Plastic tubes, 15 x 5.5 and 500 to 530 long, lie across two supports in the taping machine's loader. Design that support, 120 a year. Measure back from the middle of the tilting arm's 14 mm wide top and up from the table.

Full tubes are stacked at -50, undersides at 22; 45 of them weigh 26 N. A shuttle slides the lowest onto the arm, which shoves the empty one off behind, to drop into a bin that starts at 35. The level arm spans -11 to 7, from 4 up to 22, with a 4 mm wide ramp along its front. It has to be stopped there and lands with up to 60 N.

The table reaches from -130 to 35. Its M4 threads lie 7.5 mm either side of the support's centre plane at -122, and 7.5 mm to one side at 18. The shuttle's bar and pushers pass 11 mm beside that plane, above 13. Tubes rub here all day.

A tube must slide level from stack to arm, and leave downhill on the other side. I mill the guide in one piece from stainless 304 and polish it, so the tubes rub on a smooth face.

The base is 4 mm thick and passes under the arm, where it serves as the arm's level stop. In front, a rib with its top at 22 carries the stack and ends at -12, 1 mm from the arm. Behind, a second rib starts at 8, again 1 mm away. Its peak is at 20, 2 mm below the arm's top, so a leaving tube can't catch on it. From there it falls 16 mm in 26, and tubes slide as long as friction stays below 16 / 26 = 0.62.

The ribs are 6 mm wide on a base of 24. That leaves 1 mm beside the 7 mm screw heads and 8 mm to the pushers.

The part in CadQuery (millimetres):

```python
"""Tube guide."""

import cadquery as cq

CLEARANCE = {2: 2.4, 3: 3.4, 4: 4.5, 5: 5.5, 6: 6.6, 8: 9}  # ISO 273 medium
TABLE_Y = (-130, 35)
TUBE_Z = 22
ARM_Z = 4
ARM_W = 14
ARM_RAMP_W = 4
TUBE_GUIDE_SCREWS = [(-7.5, -122), (7.5, -122), (7.5, 18)]


def prism(width, corners):
    """An outline in y and z, extruded to a width about the middle."""
    return cq.Workplane("YZ").polyline(corners).close().extrude(width / 2, both=True)


def make_tube_guide():
    gap = ARM_W / 2 + 1
    front, back = TABLE_Y[0] + 2, TABLE_Y[1] - 1
    return (
        cq.Workplane("XY")
        .center(0, (front + back) / 2)
        .rect(24, back - front)
        .extrude(ARM_Z)
        .union(prism(6, [(front, ARM_Z), (-gap - ARM_RAMP_W, ARM_Z), (-gap - ARM_RAMP_W, TUBE_Z), (TABLE_Y[0] + 25, TUBE_Z)]))
        .union(prism(6, [(gap, ARM_Z), (back, ARM_Z), (gap, TUBE_Z - 2)]))  # emptied tubes slide down to the bin
        .copyWorkplane(cq.Workplane("XY", origin=(0, 0, ARM_Z)))
        .pushPoints(TUBE_GUIDE_SCREWS)
        .hole(CLEARANCE[4])
    )


result = make_tube_guide()
```
